Left half of a small mower's body; one a year, dry outdoor use. Datum: axle x0, centre plane y0, ground z0; x aft, left −y.
- Wheel drive: Ø44 body at x0 z102, flange on y−146, four M4 on Ø58 at 45°. Bump: 200 N at y−180.
- Cutting unit: Ø84 at x−88 y0; Ø112 flange on z92, screws on Ø101 at 255° and 345°. Its blade guard, 270 wide, rises to z74.
- Nose: plane x−160; screws (y,z) −22,106; −80,106; −121,156; −121,200.
- Right half: bosses (x,z) 46,90; 74,90; 95,172, screws at y8.
- Drivers, z116: (x,y) −125,−102; −31,−102; −155,−37.
- Power board, z187: 51,−104; 91,−104; 91,−30; 30,−30; 30,−94.
- Bridge, z196: x−22, x15.
- Side bracket and sensor: (x,z) −125,182; −145,148; −117,148.
- Rear wall: x98 at z212, leaning 13° aft going down. Battery leads cross it at y−19 z196. Distances down it: battery screw y−10 at 132; stop-switch housing y−123 at 14 and 35, lead y−129 at 46.

So many seats at different heights, for one body, point to sintered nylon: posts, ribs and sloping wall come out of one print with no tool. 

The walls are 4 mm, and 5 mm where the nose is screwed on. Round the drive, the flank grows to 14 mm, which takes 10 mm deep holes for threaded inserts. The bump makes 200 N x 34 mm = 6.8 N m at the flange, about 60 N on each lower screw, so inserts are ample.

The cutting unit's flange rests on a raised ring, and a rib runs from there to the flank. Driver and board posts are cones, wider at the foot; ribs stiffen the tall ones under the power board.

Three 4 mm tongues reach over the centre plane and lie on the other half's bosses, so their screws go in from above. Further forward, the cutting unit's flange and the nose bridge the joint. The lower edge is tucked in by 20 mm ahead of the drive.

The part in build123d (millimetres):

```python
"""Left tub."""

import functools
import math
from build123d import *

ADD, CUT = Mode.ADD, Mode.SUBTRACT
ON = (Align.CENTER, Align.CENTER, Align.MIN)
UP = (0, 0, 1)
DOWN = (0, 0, -1)
AFT = (1, 0, 0)
SIDES = (-1, 1)  # left, right
M4_CLEAR = 4.5
SMALL_PILOT, LARGE_PILOT = 2.3, 3.1  # for tapping screws 2.9 and 3.9
M3_INSERT = 4
M4_INSERT = 5
TUB_HALF, RIM_Z, WALL = 146, 212, 4
FLOOR_Z = 75
TUB_REAR, LEAN = 98, 13  # the rear wall slopes aft on its way down
JOINT_X = -160  # the chassis is three prints, a nose and two halves of the tub
LAPS, LAP_Y, LAP_T = [(46, 90), (74, 90), (95, 172)], 8, 4  # x and z of the laps that join the halves
JOINT_T, JOINT_TOP, JOINT_IN = 5, 114, 115
JOINT_SCREWS = [(y * s, z) for y, z in ((22, 106), (80, 106), (121, 156), (121, 200)) for s in SIDES]
BAY_X, BAY_Y, NOTCH_Z, NOTCH_Y = 32, 110, 186, (-24, 104)
RIB_IN, TUCK, TUCK_Z, TUCK_END = 132, 20, 96, -46  # ahead of the wheels the lower edges are tucked in
FLANK_RIB = ((54, 70), (191, 194))  # x and z of a short rib behind each wheel
TILT_AT = (62, 66, 89)
TILT_FEET = 32
WHEEL_R = 102
WHEEL_IN = 152
HOUSING_D = 44
HOUSING_PLAY = 0.3
HOUSING_PCD = 58
BLADE_X = -88
CUP_Z = 74
DRUM_D, DRUM_PLAY, DRUM_SEAT, DRUM_FLANGE, DRUM_PCD = 84, 0.3, 18, 112, 101
SCREW_TURN = 120
BRIDGE_SCREWS, BRIDGE_SCREW_Z = (-22, 15), 196
ANGLE_SCREWS = [(-181, 164), (-125, 182)]
SENSOR_HOLES = 28
SIDE_SENSOR = (-131, 148)
DRIVER_FEET = 94
DRIVER_Z = 116
DRIVERS = [(-78, -102, 0), (-106, 106, 180), (-155, 10, 90)]  # left wheel, right wheel, blade: x, y, turn
RELAY_AT = (-48, 84, 168)
RELAY_HOLES = 68
BOARDS = {
    "switch": ((-4, -110, 218), (64, 70), [(-16, -21), (18, -21), (-16, 30), (26, 30)]),
    "signal": ((-18, -44, 218), (104, 58), [(-45, -24), (45, -24), (-45, 20), (45, 12)]),
    "gyro": ((-1, 12, 235), (84, 66), [(-37, -28), (37, -28), (-37, 28), (14, 28)]),
    "converter": ((-2, 103, 218), (54, 90), [(-21, -34), (21, -34), (-21, 28), (21, 28)]),
    "sensor": ((-150, -119, 223), (70, 34), [(-20, -12), (30, 12), (-20, 12), (30, -12)]),
    "power": ((50, -67, 187), (92, 84), [(1, -37), (41, -37), (41, 37), (-20, 37), (-20, -27)]),
}
CRADLE_SCREWS = (-10, 50, 110)
CRADLE_SCREW_Z = -132
POD_Y = -129
POD_SCREWS, POD_SCREW_Y, POD_LEAD_Z = (-14, -35), -123, -46
MAST_AT = (69, 128)
SOCKET_SCREWS = [(MAST_AT[0] + s * 16, z) for z in (199, 165) for s in SIDES]
FIN_AT = (-10, 18, -10)
FIN_SCREWS = [(15, -28), (15, -46)]
STRAP_POST = (42, 91, 205)


def at(point, way=UP, x=None):
    """A place whose z points that way."""
    return Location(Plane(point, x_dir=x, z_dir=way))


def block(x, y, z, mode=ADD):
    """A box between two values on each axis."""
    with Locations(tuple(sum(span) / 2 for span in (x, y, z))):
        Box(*(abs(b - a) for a, b in (x, y, z)), mode=mode)


def rods(points, way, d, length, mode=ADD):
    """Cylinders that start at the points and run that way."""
    with Locations(*[at(p, way) for p in points]):
        Cylinder(d / 2, length, align=ON, mode=mode)


def holes(points, way, d, length):
    rods(points, way, d, length, CUT)


def outline(points, plane=Plane.XY, radius=0):
    """A polygon on a plane, with its corners rounded."""
    with BuildSketch(plane) as sketch:
        Polygon(*points, align=None)
        if radius:
            fillet(sketch.vertices(), radius)
    return sketch.sketch


def ring(pcd, count, z=0, start=45):
    return [(pcd / 2 * math.cos(a), pcd / 2 * math.sin(a), z) for a in (math.radians(start + k * 360 / count) for k in range(count))]


def spot(place, x, y, z):
    """A point of a placed piece, in the robot's frame."""
    return tuple(round(v, 3) for v in (place * Pos(x, y, z)).position)


def heading(place, x, y, z):
    return tuple(round(v, 4) for v in (place * Pos(x, y, z)).position - place.position)


def board_screws(name, z=0):
    (x, y, base), _, screws = BOARDS[name]
    return [(x + u, y + v, base + z) for u, v in screws]


def rear_x(z):
    return TUB_REAR + (RIM_Z - z) * math.tan(math.radians(LEAN))


REAR = Location((TUB_REAR, 0, RIM_Z), (0, -LEAN, 0))  # x leaves the rear wall, z runs up it
REAR_OUT, REAR_IN = heading(REAR, 1, 0, 0), heading(REAR, -1, 0, 0)
AXLES = [at((0, 0, WHEEL_R), (0, s, 0), (-s, 0, 0)) for s in SIDES]
CUTTER = Pos(BLADE_X, 0, CUP_Z)
DRUM_SCREWS = ring(DRUM_PCD, 4, DRUM_SEAT, SCREW_TURN + 45)
TILT_SCREWS = [(TILT_AT[0], TILT_AT[1] + s * TILT_FEET / 2, TILT_AT[2]) for s in SIDES]
FIN = REAR * Pos(*FIN_AT)
DRIVER_PLACES = [Location((x, y, DRIVER_Z), (0, 0, turn)) for x, y, turn in DRIVERS]
DRIVER_SCREWS = [spot(p, s * DRIVER_FEET / 2, 0, 0) for p in DRIVER_PLACES for s in SIDES]
RELAY_SCREWS = [(RELAY_AT[0], RELAY_AT[1] + s * RELAY_HOLES / 2, RELAY_AT[2]) for s in SIDES]


@functools.cache
def whole_tub():
    inner, floor, front = TUB_HALF - WALL, FLOOR_Z + WALL, JOINT_X + JOINT_T
    skin, fin = (depth / math.cos(math.radians(LEAN)) for depth in (WALL, -FIN_AT[0]))
    with BuildPart() as tub:
        extrude(outline([(JOINT_X, FLOOR_Z), (rear_x(FLOOR_Z), FLOOR_Z), (TUB_REAR, RIM_Z), (JOINT_X, RIM_Z)], Plane.XZ), TUB_HALF, both=True)
        fillet([e for e in tub.edges() if e.center().X > TUB_REAR + 1 and e.center().Z > floor], WALL)
        chamfer(tub.edges().filter_by(Axis.X).group_by(Axis.Z)[0], 1.5)
        room = [(front, floor), (rear_x(floor) - skin, floor), (TUB_REAR - skin, RIM_Z), (front, RIM_Z)]
        extrude(outline(room, Plane.XZ), inner, both=True, mode=CUT)
        block((JOINT_X, front), (-JOINT_IN, JOINT_IN), (JOINT_TOP, RIM_Z), CUT)
        block((TUB_REAR - 2 * WALL, rear_x(FLOOR_Z)), NOTCH_Y, (NOTCH_Z, RIM_Z), CUT)
        bay = [(BAY_X, floor), (rear_x(floor) - 1, floor), (rear_x(RIM_Z - 4) - 1, RIM_Z - 4), (BAY_X, RIM_Z - 4)]
        for s in SIDES:
            extrude(outline(bay, Plane.XZ.offset(-s * (BAY_Y + WALL / 2))), WALL / 2, both=True)
            for x in ((front, SIDE_SENSOR[0] - 9), (SIDE_SENSOR[0], SIDE_SENSOR[0] + 19)):  # ribs for the angle and sensor screws
                block(x, (s * RIB_IN, s * inner), (floor, BRIDGE_SCREW_Z - 6))
            block(FLANK_RIB[0], (s * inner, s * (TUB_HALF + 1.5)), FLANK_RIB[1])
            block((-28, 28), (s * RIB_IN, s * inner), (floor, WHEEL_R + 29))  # seat of the drive
            tuck = [(s * (TUB_HALF - TUCK), FLOOR_Z), (s * TUB_HALF, FLOOR_Z), (s * TUB_HALF, TUCK_Z)]
            fill = [(s * (TUB_HALF - TUCK - 4), floor - 1), (s * (inner + 1), floor - 1), (s * (inner + 1), TUCK_Z + 3)]
            extrude(outline(fill, Plane.YZ.offset(front)), TUCK_END + WALL - front, dir=AFT)
            extrude(outline(tuck, Plane.YZ.offset(JOINT_X)), TUCK_END - JOINT_X, dir=AFT, mode=CUT)
        # seat of the drum and floor ribs
        rods([(BLADE_X, 0, floor)], UP, DRUM_FLANGE, CUP_Z + DRUM_SEAT - floor)
        for s in SIDES:
            block((BLADE_X - 2, BLADE_X + 2), (s * DRUM_D / 2, s * (TUB_HALF - TUCK)), (floor, floor + 10))
            block((front, BAY_X), (s * 70 - 2, s * 70 + 2), (floor, floor + 3))
        block((BAY_X, BAY_X + WALL), (-BAY_Y, BAY_Y), (floor, floor + 24))
        # posts for drivers, relay module, power board, tilt switch and strap
        for points, foot, top in ((DRIVER_SCREWS, 18, 16), (RELAY_SCREWS, 15, 9), (board_screws("power"), 14, 8), (TILT_SCREWS, 10, 9), ([STRAP_POST], 14, 12)):
            with Locations(*[(x, y, floor) for x, y, _ in points]):
                Cone(foot / 2, top / 2, points[0][2] - floor, align=ON)
        block((JOINT_X - 10, JOINT_X), (-TUB_HALF, TUB_HALF), (FLOOR_Z, RIM_Z), CUT)
        for x, y, z in board_screws("power"):
            reach = (y, -BAY_Y) if y < -BAY_Y / 2 else (y, y - 16)
            block((x - 1, x + 1), reach, (floor, z - 5))
        block((STRAP_POST[0] - 2, STRAP_POST[0] + 2), (STRAP_POST[1], BAY_Y), (floor, STRAP_POST[2] - 5))
        rib = [(rear_x(z) - depth, z) for z, depth in ((floor, 1), (NOTCH_Z, 1), (NOTCH_Z, fin), (floor, fin))]
        extrude(outline(rib, Plane.XZ.offset(-FIN_AT[1] - FIN_SCREWS[0][0])), 6, both=True)
        for y in CRADLE_SCREWS:
            block((rear_x(floor) - 20, rear_x(floor) - 6), (y - 6, y + 6), (floor, floor + 13))
            block((rear_x(floor) - 7, rear_x(floor + 13) - 1), (y - 6, y + 6), (floor, floor + 13))
        holes([(BLADE_X, 0, FLOOR_Z)], UP, DRUM_D + 2 * DRUM_PLAY, DRUM_SEAT)
        holes([spot(CUTTER, *p) for p in DRUM_SCREWS], DOWN, LARGE_PILOT, 13)
        holes(DRIVER_SCREWS, DOWN, LARGE_PILOT, 14)
        holes([STRAP_POST], DOWN, M4_INSERT, 10)
        holes(RELAY_SCREWS + TILT_SCREWS + board_screws("power"), DOWN, SMALL_PILOT, 10)
        holes([(JOINT_X, y, z) for y, z in JOINT_SCREWS], AFT, M4_CLEAR, JOINT_T)
        for s, axle in zip(SIDES, AXLES):
            inward = (0, -s, 0)
            holes([spot(axle, 0, 0, TUB_HALF)], inward, HOUSING_D + HOUSING_PLAY, TUB_HALF)
            holes([spot(axle, *p) for p in ring(HOUSING_PCD, 4, TUB_HALF)], inward, M4_INSERT, 10)
            holes([(x, s * TUB_HALF, BRIDGE_SCREW_Z) for x in BRIDGE_SCREWS], inward, M4_CLEAR, WALL)
            holes([(ANGLE_SCREWS[1][0], s * TUB_HALF, ANGLE_SCREWS[1][1])], inward, LARGE_PILOT, TUB_HALF - RIB_IN)
            holes([(SIDE_SENSOR[0] + k * SENSOR_HOLES / 2, s * TUB_HALF, SIDE_SENSOR[1]) for k in SIDES], inward, SMALL_PILOT, 11)
        holes([spot(REAR, 0, y, CRADLE_SCREW_Z) for y in CRADLE_SCREWS], REAR_IN, LARGE_PILOT, 14)
        holes([spot(REAR, 1, POD_SCREW_Y, z) for z in POD_SCREWS], REAR_IN, M4_CLEAR, WALL + 2)
        holes([spot(REAR, 1, POD_Y, POD_LEAD_Z)], REAR_IN, 9, WALL + 2)
        holes([spot(FIN, -1, y, z) for y, z in FIN_SCREWS], REAR_OUT, M3_INSERT, 8.5)
        holes([(x, BAY_Y, z) for x, z in SOCKET_SCREWS], (0, 1, 0), M4_CLEAR, WALL)
        block((72, 86), (-BAY_Y, -BAY_Y - WALL), (RIM_Z - 14, RIM_Z), CUT)  # way for the stop switch's leads
    return tub.part


side = -1

with BuildPart() as half:
    add(whole_tub())
    block((JOINT_X, rear_x(0)), (0, -side * WHEEL_IN), (0, RIM_Z), CUT)
    for x, z in LAPS:
        span, screw = (x - 7, x + 7 if z < WHEEL_R else rear_x(z + LAP_T) - 1), [(x, LAP_Y, z)]
        block(span, (0, side * (LAP_Y + 7)), (z - 13, z))
        if side < 0:
            block((span[0], min(span[1], rear_x(z + LAP_T) - WALL - 0.5)), (-LAP_Y - 7, LAP_Y + 7), (z, z + LAP_T))
            holes(screw, UP, M4_CLEAR, LAP_T)
        else:
            holes(screw, DOWN, LARGE_PILOT, 11)

result = half.part
```
